A cotton wick feeds the atomiser of a mist robot from its tank. This part holds the wick, plugs the tank's drain and comes out downward by hand. All heights are from the floor, on the wick's vertical axis, in mm.
- Wick: 8 across, z 9.6 to 20.5; below it a spring 7.4 across, 3.3 long as fitted, pushes up with 0.3 N.
- Tank: 17 boss, bore 13.6 from z 6.4 to 8.7, 0.3 lead-in, for an 11 x 1.5 O-ring; then 11.6 up to the floor at z 9.4; guide bore 11.4 from z 17.3 to 18.9.
- Chassis: opening of radius 19 from z 5 to 8, cut off straight 12.8 from the axis toward the robot's nose; ledges beyond it at z 6.2, under a tank bottom at z 8.1; two opposite entry slots 3.8 wide to radius 22, 25° from the locked position, which lies straight across the robot.
- Nothing below z 5.
- Water and dilute disinfectant; the tank should empty almost fully through the wick.
- 50,000 a year.

It is handled often and always wet, so I mould it in polypropylene, which stands up to dilute disinfectants and slides well on the chassis ledges.

The tube is 11.2 mm across, with a bore that narrows from 8.4 to 8.2 mm round the wick. Four slots, open at the top, run down to z 9.6. That is 0.2 mm above the tank's floor, so the wick can draw nearly everything. The spring stands on the closed foot.

In the 13.6 mm bore the tube leaves 1.2 mm for the 1.5 mm O-ring, a squeeze of 20 %. A collar under the ring holds it at z 6.8, past the bore's lead-in.

For the lock, two bars 3 mm wide and 1.7 mm high run out to radius 21.5 and lie 2.5 mm over the ledges. The same bars give the fingers a grip, and thin wings under them have edges for a fingernail. The foot ends flush with the chassis at z 5.

CAD program (build123d, mm):

```python
"""Wick holder."""

import math
from build123d import *

CLEARANCE = 5  # floor to underside
WALL = 3
DECK = CLEARANCE + WALL
DRAFT = 0.6
WICK_FOOT = 9.6
HOLDER_BORE = 8.3
HOLDER_D = 11.2
HOLDER_TOP = 18.6
HOLDER_SLOT_W = 2.2
HOLDER_FLOOR = 6.3
HOLDER_FLANGE_D = 17
WING_R = 18.4
WING_W = 5.6
LUG_R = 21.5
LUG_W = 3
O_RING_SEAT = 6.8
GLAND_D = 13.6
GLAND_TOP = 8.7
PLAY = 0.15  # a side, between mouldings
UP = (Align.CENTER, Align.CENTER, Align.MIN)
CUT = Mode.SUBTRACT


def level(z):
    return Plane.XY.offset(z)


def post(place, z0, z1, d, mode=Mode.ADD, draft=DRAFT):
    """A drafted round boss or hole: d across at z0, narrowing toward z1."""
    high = abs(z1 - z0)
    add(Solid.make_cone(d / 2, d / 2 - high * math.tan(math.radians(draft)), high, Plane((*place, z0), z_dir=(0, 0, z1 - z0))), mode=mode)


def sink(sketch, end, draft=DRAFT, mode=Mode.ADD):
    """Extrudes a level sketch down to the height end, narrowing by the draft."""
    for face in sketch.faces():
        top = face.center().Z
        add(Solid.extrude_taper(face, (0, 0, top - end), draft).mirror(level(top)), mode=mode)


wing = HOLDER_FLANGE_D / 2 + 0.5
with BuildPart() as holder:
    with BuildSketch(level(CLEARANCE)):  # flange and wings, whose edges a fingernail gets under
        Circle(HOLDER_FLANGE_D / 2)
        SlotOverall(2 * WING_R, WING_W, rotation=90)
    extrude(amount=HOLDER_FLOOR - CLEARANCE)
    with BuildSketch(level(HOLDER_FLOOR)):  # finger bars, which run out into the lugs
        with GridLocations(1, wing + LUG_R, 1, 2):
            RectangleRounded(LUG_W, LUG_R - wing, 0.6)
    extrude(amount=DECK - HOLDER_FLOOR)
    with Locations((0, 0, HOLDER_FLOOR)):  # seat of the O-ring, on a collar that keeps it past the gland's lead-in
        Cylinder(GLAND_D / 2 - PLAY, O_RING_SEAT - HOLDER_FLOOR, align=UP)
        Cylinder(HOLDER_D / 2, GLAND_TOP - HOLDER_FLOOR, align=UP)
    post((0, 0), GLAND_TOP, HOLDER_TOP, HOLDER_D)
    chamfer(holder.faces().sort_by(Axis.Z)[-1].edges(), 0.4)
    post((0, 0), HOLDER_TOP, HOLDER_FLOOR, HOLDER_BORE + 0.1, CUT)
    with BuildSketch(level(HOLDER_TOP), mode=Mode.PRIVATE) as slots:  # they let the liquid in
        with PolarLocations(HOLDER_D / 2, 4):
            Rectangle(3.6, HOLDER_SLOT_W)
    sink(slots.sketch, WICK_FOOT, 1, CUT)

result = holder.part
```
